A rotary evaporator works down to 15 mbar while a polished 22 mm glass tube turns in its condenser's neck at up to 280 rpm, and the gap between the two has to be sealed against air, with vapour of ethanol, acetone and dichloromethane on the inside. The seal stands still: from the condenser's flat glass face, 34 mm inside and 50 mm outside, a metal seat of 51 mm bore has its floor 4 mm away, with a 44 × 3.5 mm O-ring on it, and beyond the floor a pocket 38 mm across goes 10 mm deeper round the tube. A small garter spring with a 1.8 mm coil is available to keep up the pressure on the glass; plan on 2,000 seals a year.

PTFE withstands all three solvents and runs dry on glass; the rubbing speed is only π × 0.022 × 280 / 60 = 0.32 m/s. The seal is turned from sintered tube.

One piece makes both seals. The rim is a flat disc, 50.6 mm across and 1 mm thick, lying on the condenser's face. It leaves 3 mm for the 3.5 mm O-ring, which is squeezed by 14 % and presses the disc on the glass.

From the disc a conical lip reaches into the pocket, 7 mm from the glass face. Its bore narrows from 24.4 to 21.4 mm, so only the last 1.4 mm rubs on the tube, with up to 0.3 mm of interference all round. The lip points away from the vacuum, so the outside air presses it onto the tube.

PTFE creeps and would lose its grip in time. The garter spring makes up for that; it lies in a 2 mm groove behind a bead at the tip, where the lip is thin enough to follow it.

CAD program (CadQuery, mm):

```python
"""Lip seal. z runs along the tube's axis: the condenser's glass face is at z = -57, and the lip points to +z."""

import cadquery as cq

SEAL_SEAT = -53
SEAL_T = 4
FLANGE_R = 25
TUBE_R = 11

GLASS_FACE = SEAL_SEAT - SEAL_T
SEAL_SKIN, SEAL_GRIP, LIP_END, LIP_R = 1, 0.3, GLASS_FACE + 7, 11.9
SEAL_BORE = [(TUBE_R + 1.2, GLASS_FACE), (TUBE_R - SEAL_GRIP, LIP_END)]
SEAL_SHAPE = [(LIP_R + 0.6, LIP_END), (LIP_R + 0.6, LIP_END - 0.6), (LIP_R, LIP_END - 0.6), (LIP_R, LIP_END - 2.6),
              (LIP_R + 1, GLASS_FACE + SEAL_SKIN), (FLANGE_R + 0.3, GLASS_FACE + SEAL_SKIN), (FLANGE_R + 0.3, GLASS_FACE)]

result = (
    cq.Workplane("XZ")
    .polyline(SEAL_SHAPE + SEAL_BORE)
    .close()
    .revolve(360, (0, 0, 0), (0, 1, 0))
)
```
